This plate closes a vacuum chamber's floor from inside and carries a wafer arm's drives.

Datum: arm axis x = y = 0, seal face z = 0, +z into the air.

- Floor: opening 250 x 156 mm centred at (0, −35.5). M6 threads at x ±50 and ±150 on y 55.5 and −126.5, and at (±150, −35.5); bolts enter from the vacuum. O-ring 272 x 3.55.
- Feet stand at z −5, within x ±111, y −102 to 38.5.
- Feedthrough: spigot 51.96, flange 77, six M4 on 69 from 30°, O-ring 55 x 2.5.
- Stand: M4 at x 90.5 and 99, dowels 4 mm at x 48, all on y ±33.5.
- Pedestal: four M4 on 38 from 45° round (−80.7, 0).
- Bracket: M4 at x ±67.5, y −58.5 and −86.5.

The elbow sweeps past at z −27.5, radius 188 to 212. Air pressure, 0.101 MPa, lifts the plate off the floor. Limit 3.5 kg; 120 a year.

The plate is a vacuum wall first. Air lifts it with about 0.101 x 286 x 168 = 4.9 kN, 490 N a bolt. I mill it from 6061 plate, 312 x 194 x 22 mm. It weighs 2.9 kg, where stainless steel would pass 8.

A pocket 5 mm deep puts all feet on one plane and leaves 17 mm. As a strip between the bolt rows that bends 0.05 mm. The pocket, grooves, bore and threads are cut from the air side in one set-up.

All M4 threads and dowel holes are blind, since a through hole would leak. The main groove is 2.7 mm deep, which squeezes the stretched 3.5 mm cord by 23 %. It runs inside the bolt line. Its corners have a radius of 13 mm, so the inner wall turns at 10.8 mm: an O-ring wants at least three times its cord, 10.7 mm, or it may lift and leak there. Corners of 8 mm would leave the wall 5.8 mm, 4.9 mm too little. The 272 mm ring fits round the inner wall, stretched by 2 %.

The elbow passes over the two far corner bolts, whose heads would stand in its way. All ten heads therefore sink into like seats, 13 mm wide and 8 mm deep. The seats run out through the plate's edge.

The model, in CadQuery:

```python
"""Base plate."""

import math
import cadquery as cq

PITCH = {2: 0.4, 2.5: 0.45, 3: 0.5, 4: 0.7, 5: 0.8, 6: 1}
POINT = 140  # drill point
LEAD = 0.3  # lead-in chamfer
DOWEL, DOWEL_FIT = 4, 0.02  # a dowel's holes are reamed this much under where it is pressed, and over where it slips
TIGHT = DOWEL - DOWEL_FIT
DOWEL_DRILL = 3.85


def ring_of(d, count, start=0):
    return [(d / 2 * math.cos(math.radians(start + 360 * k / count)), d / 2 * math.sin(math.radians(start + 360 * k / count))) for k in range(count)]


def corners(x, y, at=(0, 0)):
    return [(at[0] + i * x, at[1] + j * y) for i in (-1, 1) for j in (-1, 1)]


PLATE_L = 312
PLATE_W = 194
PLATE_R = 6
PLATE_Y = -35.5
PLATE_T = 22
RIM_HOLE, RIM_PITCH, RIM_ROW = 7, 100, 91  # ten M6 bolts into the chamber floor
RIM_HOLES = [(k * RIM_PITCH, PLATE_Y + j * RIM_ROW) for k in (-1.5, -0.5, 0.5, 1.5) for j in (-1, 1)] + [(k * RIM_PITCH, PLATE_Y) for k in (-1.5, 1.5)]
BOLT_SEAT, BOLT_SEAT_R, BOLT_SEAT_DEEP = 13, 6, 8  # an ISO 4762 M6 head on its washer lies under the vacuum face, out of the elbow's way
GROOVE_L = 286
GROOVE_W = 168
GROOVE_R = 13  # the inner wall turns at 10.8, three times the O-ring's cord
GROOVE_WIDE = 4.4
GROOVE_DEEP = 2.7
POCKET_L, POCKET_W, POCKET_R, POCKET_DEEP, POCKET_BLEND = 249, 154, 12, 5, 3
PLATE_THREAD, DOWEL_DEEP = 8.5, 6  # all blind: the plate is a vacuum wall
SHORT_X = -80.7
HOUSING_PILOT = 52
HOUSING_BOLTS = ring_of(69, 6, 30)
SEAT_RING = 55
SEAT_GROOVE_W = 3.4
SEAT_GROOVE_DEEP = 1.9
SEAT_GROOVE_D = SEAT_RING + SEAT_GROOVE_W
CHEEK_Y = 33.5
CHEEK_BOLTS = (90.5, 99)
CHEEK_PIN = 48
PEDESTAL_BOLTS = ring_of(38, 4, 45)
BRACKET_BOLTS = corners(67.5, 14, (0, -72.5))


def turned(profile):
    """A solid turned about Z from the (diameter, z) corners of its section."""
    return cq.Workplane("XZ").polyline([(d / 2, z) for d, z in profile]).close().revolve(360, (0, 0, 0), (0, 1, 0))


def rounded_block(length, width, r, deep, at=(0, PLATE_Y), top=0):
    """A block with rounded corners, reaching down from its top."""
    return cq.Workplane("XY", origin=(*at, top)).rect(length, width).extrude(-deep).edges("|Z").fillet(r)


def cone(d):
    return d / 2 / math.tan(math.radians(POINT / 2))


def drilled(d, thread):
    """How deep the tap drill goes at its full diameter."""
    return thread + 2 * PITCH[d]


def tapped_hole(d, thread):
    core, deep = d - PITCH[d], drilled(d, thread)
    return turned([(0, 0), (d, 0), (d, -thread), (core, -thread), (core, -deep), (0, -deep - cone(core))])


def dowel_hole(d, deep):
    return turned([(0, 0), (d, 0), (d, -deep), (DOWEL_DRILL, -deep), (DOWEL_DRILL, -deep - 1), (0, -deep - 1 - cone(DOWEL_DRILL))])


def pilot_hole(d, deep):
    return turned([(0, 0), (d + 2 * LEAD, 0), (d, -LEAD), (d, -deep), (0, -deep)])


def at_height(tool, points, z):
    return cq.Workplane("XY", origin=(0, 0, z)).pushPoints(points).eachpoint(lambda loc: tool.val().moved(loc), True)


PLATE_THREADS = (HOUSING_BOLTS + [(x, s * CHEEK_Y) for x in CHEEK_BOLTS for s in (-1, 1)]
                 + [(SHORT_X + x, y) for x, y in PEDESTAL_BOLTS] + BRACKET_BOLTS)
PLATE_DOWELS = [(CHEEK_PIN, s * CHEEK_Y) for s in (-1, 1)]


def bolt_seat(x, y):
    """Length, width and middle of the seat round a rim hole; it runs out through the edge, at a corner through both."""
    i, j = int(x / (1.5 * RIM_PITCH)), round((y - PLATE_Y) / RIM_ROW)
    return BOLT_SEAT * (1 + abs(i)), BOLT_SEAT * (1 + abs(j)), (x + i * BOLT_SEAT / 2, y + j * BOLT_SEAT / 2)


BOLT_SEATS = [bolt_seat(*at) for at in RIM_HOLES]

pocket = rounded_block(POCKET_L, POCKET_W, POCKET_R, POCKET_DEEP).faces("<Z").edges().fillet(POCKET_BLEND)

# main O-ring groove
groove = rounded_block(GROOVE_L + GROOVE_WIDE, GROOVE_W + GROOVE_WIDE, GROOVE_R + GROOVE_WIDE / 2, GROOVE_DEEP).cut(
    rounded_block(GROOVE_L - GROOVE_WIDE, GROOVE_W - GROOVE_WIDE, GROOVE_R - GROOVE_WIDE / 2, GROOVE_DEEP)
)

# groove under the feedthrough's flange
seat_groove = (
    cq.Workplane("XY", origin=(0, 0, -POCKET_DEEP))
    .circle((SEAT_GROOVE_D + SEAT_GROOVE_W) / 2)
    .circle((SEAT_GROOVE_D - SEAT_GROOVE_W) / 2)
    .extrude(-SEAT_GROOVE_DEEP)
)

plate = (
    rounded_block(PLATE_L, PLATE_W, PLATE_R, PLATE_T)
    .cut(pocket)
    .cut(groove)
    .cut(seat_groove)
    .cut(pilot_hole(HOUSING_PILOT, PLATE_T).translate((0, 0, -POCKET_DEEP)))
    .cut(cq.Workplane("XY").pushPoints(RIM_HOLES).circle(RIM_HOLE / 2).extrude(-PLATE_T))
)
for length, width, at in BOLT_SEATS:
    plate = plate.cut(rounded_block(length, width, BOLT_SEAT_R, BOLT_SEAT_DEEP, at, BOLT_SEAT_DEEP - PLATE_T))
plate = plate.cut(at_height(tapped_hole(4, PLATE_THREAD), PLATE_THREADS, -POCKET_DEEP))
plate = plate.cut(at_height(dowel_hole(TIGHT, DOWEL_DEEP), PLATE_DOWELS, -POCKET_DEEP))

result = plate
```
